The front bearing of a servo motor sits in a cast flange and could be pushed out to the rear. Something has to hold its outer ring there against 150 N of thrust, for the life of the motor.

Take the bearing's rear face as zero. The outer ring is 52 mm across outside and about 43 inside; the inner ring, 33.6 across, turns at up to 3,000 rpm, and so does a 32 mm shaft collar behind it. The flange's face lies 0.2 mm ahead of the bearing's and has four M4 threads on a 62 mm circle.

The winding's insulator starts 5 mm behind zero, everywhere beyond 35 mm from the axis. The space is closed and dry, at up to about 90 C. The maker's largest press has 80 tonnes. Quantity: 20,000 a year.

A flat ring does this job, and a flat ring is one stroke of a press. I take S355, 2.5 mm thick, and plate it with zinc. The edges add up to 437 mm, so cutting them all at once takes about 437 × 2.5 × 400 N, or 45 tonnes.

The bore is 45 mm. That laps the outer ring by 3.5 mm all round and stays 5.7 mm clear of the turning inner ring. The outside is 76 mm, which leaves 4.75 mm of steel beyond the 4.5 mm screw holes. At that size the ring reaches under the winding's insulator, but its 2.5 mm fit within the 5 mm there.

The bearing stands 0.2 proud, so the screws pull the ring onto the bearing before it can touch the flange. Thrust adds less than 40 N to each of the four screws.

CAD program (CadQuery, mm):

```python
"""Bearing retainer."""

import cadquery as cq

CLEAR = {3: 3.4, 4: 4.5, 5: 5.5}
RETAINER_D, RETAINER_BORE, RETAINER_T, RETAINER_CIRCLE = 76, 45, 2.5, 62

result = (
    cq.Workplane("XY")
    .circle(RETAINER_D / 2)
    .circle(RETAINER_BORE / 2)
    .extrude(RETAINER_T)
    .cut(
        cq.Workplane("XY")
        .polarArray(RETAINER_CIRCLE / 2, 0, 360, 4)
        .circle(CLEAR[4] / 2)
        .extrude(RETAINER_T)
    )
)
```
